The two cylinders that swing a rock breaker's arm each pivot about a vertical axis through the barrel. Design the block that gives the barrel its two pivots. 120 a year.

Datum is the crossing of barrel axis and pivot axis. The barrel is 100 mm outside. Horizontal decks lie 86 mm above and below. A 40 mm stub pin enters through each deck and ends 57 mm from the datum. On each pin runs a steel bush, 48 mm outside and 28 mm long, pressed into your block with its outer end 85 mm from the datum. Grease comes through the pin's end and needs a small space there.

The neighbouring cylinder's axis is 220 mm away, and both swing up to 14° from parallel. Worst load is 126 kN along the barrel, in either direction.

The load splits into 63 kN a side, or 63,000 / (40 × 28) = 56 MPa on each bush. The block has to carry that into the barrel close by, so it is one solid piece round the tube rather than two welded stubs, which would be hard to align.

It is flame-cut from S355, 80 mm thick, then milled to 100.2 mm to slide over the barrel and be welded there. Round the barrel the outline is a 70 mm radius, leaving about 20 mm of metal. It narrows to 70 mm wide at the ends. Two blocks side by side keep 80 mm between them when parallel.

The height is 170 mm, 1 mm clear of each deck. A flame cut this thick can stray by more than that, so each end is cut 3 mm long and milled to size when its socket is bored. The 48 mm sockets are bored after welding, so heat can't pull them out of line. They are 30 mm deep: 28 for the bush and 2 for grease. About 5 mm of metal closes them toward the barrel.

The model, in CadQuery:

```python
"""Trunnion block. The barrel's axis is z, and the vertical pivot axis is x; they cross at (0, 0, 40), which is the brief's datum."""

import math
import cadquery as cq

TRUNNION_SEAT, TRUNNION_BUSH = 48, 28  # the bush's seat and length
LEAD = 1
WELD_PLAY = 0.2
TRUNNION_H, TRUNNION_W, TRUNNION_L = 170, 124, 80
SLEW_TUBE = 100

TRUNNION_BORE, TRUNNION_SOCKET = SLEW_TUBE + WELD_PLAY, TRUNNION_BUSH + 2

# The flanks run from the corners of the end faces, tangent to the round body
x, y, r = TRUNNION_H / 2, 35, TRUNNION_W / 2 + 8
angle = math.atan2(y, x) + math.acos(r / math.hypot(x, y))
tx, ty = r * math.cos(angle), r * math.sin(angle)

block = (
    cq.Workplane("XY")
    .moveTo(x, -y)
    .lineTo(x, y)
    .lineTo(tx, ty)
    .threePointArc((0, r), (-tx, ty))
    .lineTo(-x, y)
    .lineTo(-x, -y)
    .lineTo(-tx, -ty)
    .threePointArc((0, -r), (tx, -ty))
    .close()
    .extrude(TRUNNION_L)
    .faces(">Z").workplane()
    .hole(TRUNNION_BORE)
)
for side in ("<X", ">X"):
    block = (
        block.faces(side).workplane(centerOption="CenterOfMass")
        .cskHole(TRUNNION_SEAT, TRUNNION_SEAT + 2 * LEAD, 90, TRUNNION_SOCKET)
    )

result = block
```
